A robot's vertical shaft needs an end stop near each end that a fitter can set and later remove with a hex key.

- Shaft: a hollow ball screw spline of hardened steel, 16 mm in diameter. Three straight ball grooves, 120° apart and 1.7 mm wide, run its whole length, and a helical one passes under the upper stop. It must not be drilled.
- A soft washer, 30 mm outside and 2 mm thick, lies against the stop and needs backing over nearly its whole face.
- The upper stop dips into a steel cup with a 32 mm bore, screw heads included. The lower one sits directly above the gripper, where hands and cleaning cloths reach it.
- The drive can push with 300 N. At full speed 3.3 kg arrives at 0.8 m/s.
- The same piece should serve at both ends.
- Two in each robot, 300 a year.

Because the shaft cannot be drilled, the stop has to hold by friction. I use a slit clamp collar with a 16 mm bore. One M3 screw closes the 1.5 mm slit. With 1.5 kN in the screw, an ideal clamp grips with 0.12 × 2π × 1,500 = 1.1 kN, well above the 300 N drive force. The blow at full speed is harder: 3.3 kg at 0.8 m/s carries 0.5 × 3.3 × 0.8² = 1.06 J. Even if the washer gave 1 mm, half its thickness, the force would peak at 2 × 1.06 / 0.001 = 2.1 kN, about twice the ideal grip, so the collar must be expected to slip. That blow still has to be tested, and after any such hit the stop must be checked and set again before the robot runs on. An M4 set screw that bears on the shaft backs the clamp up; the fitter turns the collar so that this screw lands between the ball grooves.

The outside is 30 mm, which backs the washer to within 0.5 mm of its rim and leaves 1 mm all round in the cup. The clamp screw sits 11 mm from the axis in an open-sided pocket, so its head stays within about 15.1 mm radius and also clears the cup. A height of 12 mm leaves metal above and below the 6 mm pocket.

Stainless 303 turns easily and stays clean when handled without any coating. The ends are alike, with 0.5 mm chamfers, so one piece serves top and bottom.

The model, in CadQuery:

```python
"""Stop collar."""

import cadquery as cq

CLEAR = {3: 3.4, 4: 4.5, 5: 5.5, 6: 6.6, 8: 9}  # clearance holes, ISO 273
SINK_D = {3: 6, 4: 7.5}
LEAD_IN = 0.5
QUILL_D = 16
COLLAR_D = 30
COLLAR_H = 12
COLLAR_SLIT = 1.5
COLLAR_SCREW_X = 11
COLLAR_SEAT = 3.5

COLLAR_SCREW = cq.Workplane("XZ", origin=(COLLAR_SCREW_X, COLLAR_SEAT, COLLAR_H / 2))
COLLAR_SET = cq.Workplane("XZ", origin=(0, QUILL_D / 2 - 1, COLLAR_H / 2))

collar = (
    cq.Workplane("XY")
    .circle(COLLAR_D / 2)
    .circle(QUILL_D / 2)
    .extrude(COLLAR_H)
    .edges("%CIRCLE")
    .chamfer(LEAD_IN)
)
collar = (
    collar
    .cut(cq.Workplane("XY").box(COLLAR_D, COLLAR_SLIT, COLLAR_H, centered=(False, True, False)))
    .cut(COLLAR_SCREW.circle(SINK_D[3] / 2).extrude(-COLLAR_D))
    .cut(COLLAR_SCREW.center(SINK_D[3] / 2, 0).rect(SINK_D[3], SINK_D[3]).extrude(-COLLAR_D))
    .cut(COLLAR_SCREW.circle(CLEAR[3] / 2).extrude(COLLAR_SEAT))
    .cut(COLLAR_SCREW.circle(3 / 2).extrude(COLLAR_D))
    .cut(COLLAR_SET.circle(4 / 2).extrude(-COLLAR_D))
)

result = collar
```
